- Hangs a snuffer hood from the scrolled nose of a lever, so that the hood stays plumb while the lever turns through 75 degrees.
- Datum: centre of the eye's opening.
- Lever nose: a strip 2.5 mm thick and up to 6.5 mm deep, with a seat of 12 mm radius. This part is threaded on over the scroll's tip and must not slip off sideways later.
- Hood: its tip lies 15 mm below the datum and has a 3.6 mm bore, on the vertical through the datum. The joint is permanent and must close the bore, as burnt gas has to stay inside.
- Load: a 50 N pull straight down.
- It hangs above a candle flame, in heat and soot.
- Yearly need: 200.

Heat rules out solder and plastics, and the hood's bore suits a wire. S235 wire, 3.5 mm, is bent to shape and its shank welded into the tip, which also seals it.

The loop has a 12.5 mm opening. The nose's largest section, 6.5 × 2.5 mm, passes through with room to follow the scroll's curve. The loop runs through 319 degrees and comes back to within 2 mm of its own neck, so the 2.5 mm strip cannot slip out.

A reverse bend of 5.5 mm radius brings the shank back under the loop's centre, and the hood hangs straight. The shank is straight for 8 mm, of which 5 mm sit inside the hood.

One side of the open loop carries the pull: 50 N × 8 mm over 4.2 mm³ is 95 MPa, or 100 MPa with the direct tension.

The model, in CadQuery:

```python
"""Cone eye."""

from math import acos, cos, radians, sin, sqrt
import cadquery as cq

EYE_WIRE, EYE_R, EYE_NECK_R, EYE_SHANK = 3.5, 8, 5.5, 8
EYE_ANGLE = 319  # closed too far for the lever to slip out


def on_arc(centre, r, angle):
    """The point of a circle at an angle in radians."""
    return centre[0] + r * cos(angle), centre[1] + r * sin(angle)


NECK_ANGLE = acos(EYE_NECK_R / (EYE_NECK_R + EYE_R))
EYE_FOOT = EYE_SHANK + sqrt((EYE_NECK_R + EYE_R) ** 2 - EYE_NECK_R ** 2)
neck = (-EYE_NECK_R, EYE_SHANK - EYE_FOOT)
eye = (0, 0)
eye_start = radians(180) + NECK_ANGLE

line = (
    cq.Workplane("YZ")
    .moveTo(0, -EYE_FOOT)
    .lineTo(0, EYE_SHANK - EYE_FOOT)
    .threePointArc(on_arc(neck, EYE_NECK_R, NECK_ANGLE / 2), on_arc(neck, EYE_NECK_R, NECK_ANGLE))
    .threePointArc(
        on_arc(eye, EYE_R, eye_start - radians(EYE_ANGLE / 2)),
        on_arc(eye, EYE_R, eye_start - radians(EYE_ANGLE)),
    )
)
d = EYE_WIRE

result = (
    cq.Workplane("XY", origin=(0, 0, -EYE_FOOT))
    .circle(d / 2)
    .sweep(line, transition="transformed")
)
```
